- The last intermediate gear of a small wheel drive, between an idler and the output gear.
- It runs free on a fixed 2 mm steel pin. Heights z are along the pin.
- Both neighbours turn on one axis, 11.4 mm away, at module 0.5 and 20°:
  - idler: 20 teeth, shift 0.3, z = 1.3 to 4.9; this gear turns at 0.8 of its speed;
  - output gear: 36 teeth, shift -0.15, tip radius 9.55 mm, z = 5 to 8; it turns at a quarter of this gear's speed.
- Below, another gear on the pin ends at z = 3.4, and a motor pinion passes up to z = 3.05. The housing's floor above is at z = 8.2.
- Torque about 0.05 N m with the wheel blocked; 800 rpm free.
- 40,000 a year, greased, no gear cutting.

The ratios call for 25 teeth against the idler and nine against the output gear. I mould both as one acetal piece, so no joint has to carry the torque.

The large set lies from z = 3.5 to 4.8. That is 0.45 mm above the motor pinion and 0.2 mm below the output gear, which overlaps it. The small set continues to z = 8.0 and covers the output gear's full 3 mm. Its shift of 0.45 keeps the roots thick.

With the wheel blocked and all the load at one tip, the small teeth take 50 / 2.9 = 17 N. At a root 0.82 mm thick that is 6 x 17 x 1.0 / (3 x 0.82²) = 51 MPa. The large teeth come to about 46 MPa. Acetal yields at about 65, so a short stall is safe; repeated stalls need a test.

A low collar rubs on the floor in place of the teeth. The bore is 2.1 mm.

The model, in build123d:

```python
"""Pin gear."""

from math import acos, asin, cos, degrees, pi, radians, sin, sqrt, tan
from build123d import *

ABOVE = (Align.CENTER, Align.CENTER, Align.MIN)
BOX_THICK = 18.8
BOX_WALL = 1.2
BOX_FACE = BOX_THICK / 2
BOX_FLOOR = BOX_FACE - BOX_WALL
PIN_D = 2
END_PLAY = 0.1
LEAD_IN = 0.3
GEAR_PLAY = 0.1  # in every bore that sets a mesh; with all of it taken up the contact ratio is still 1.2
MODULE = 0.5
PRESSURE_ANGLE = 20
BACKLASH = 0.06
ROOT_FILLET = 0.15
SMALL_TEETH = 9
PIN_GEAR_TEETH = 25
SMALL_FORM = (SMALL_TEETH, 0.45, 0.85, 1.45)
PIN_GEAR_FORM = (PIN_GEAR_TEETH, 0, 1.15, 1.2)
CROWN_TOP = 3.4
SPACER_D = 3.4
PIN_GEAR_FOOT, PIN_GEAR_STEP = CROWN_TOP + END_PLAY, 4.8
OUTPUT_FOOT = 5
OUTPUT_WIDE = 3
OUTPUT_TOP = OUTPUT_FOOT + OUTPUT_WIDE
COLLAR_TOP = BOX_FLOOR - END_PLAY
PIN_BORE = PIN_D + GEAR_PLAY
SIDES = (1, -1)  # left, right


def polar(r, angle):
    return r * cos(radians(angle)), r * sin(radians(angle))


def mouth(d, level, way=1):
    """The lead-in of a bore that runs up (1) or down (-1) from that height."""
    return Solid.make_cone(d / 2 + LEAD_IN, d / 2 - LEAD_IN / 3, 4 * LEAD_IN / 3, Plane((0, 0, level), z_dir=(0, 0, way)))


def gear_outline(form, level):
    """Involute spur gear with filleted roots at that height, one tooth on +X."""
    teeth, shift, addendum, dedendum = form
    alpha = radians(PRESSURE_ANGLE)
    pitch = MODULE * teeth / 2
    base, root, tip = pitch * cos(alpha), pitch + MODULE * (shift - dedendum), pitch + MODULE * (shift + addendum)
    thick = MODULE * (pi / 2 + 2 * shift * tan(alpha)) - BACKLASH / 2

    def half_angle(r):
        roll = acos(min(base / r, 1))
        return degrees(thick / (2 * pitch) + tan(alpha) - alpha - tan(roll) + roll)

    foot = sqrt(root * (root + 2 * ROOT_FILLET))
    spread = half_angle(foot) + degrees(asin(ROOT_FILLET / (root + ROOT_FILLET)))
    start = max(base, foot)
    radii = [start + (tip - start) * k / 4 for k in range(5)]
    with BuildLine() as tooth:
        for way in SIDES:
            Spline(*[polar(r, way * half_angle(r)) for r in radii])
            if foot < base:
                Line(polar(foot, way * half_angle(foot)), polar(base, way * half_angle(base)))
            RadiusArc(polar(foot, way * half_angle(foot)), polar(root, way * spread), way * ROOT_FILLET)
        Line(polar(tip, -half_angle(tip)), polar(tip, half_angle(tip)))
        RadiusArc(polar(root, spread), polar(root, 360 / teeth - spread), -root)
    with BuildSketch(Plane.XY.offset(level)) as outline:
        make_face([edge.rotate(Axis.Z, 360 * k / teeth) for k in range(teeth) for edge in tooth.edges()])
    return outline.sketch


with BuildPart() as gear:
    extrude(gear_outline(PIN_GEAR_FORM, PIN_GEAR_FOOT), amount=PIN_GEAR_STEP - PIN_GEAR_FOOT, dir=(0, 0, 1))
    extrude(gear_outline(SMALL_FORM, PIN_GEAR_STEP), amount=OUTPUT_TOP - PIN_GEAR_STEP, dir=(0, 0, 1))
    with Locations((0, 0, OUTPUT_TOP)):
        Cylinder(SPACER_D / 2, COLLAR_TOP - OUTPUT_TOP, align=ABOVE)
    Hole(PIN_BORE / 2)
    add(mouth(PIN_BORE, PIN_GEAR_FOOT), mode=Mode.SUBTRACT)

result = gear.part
```
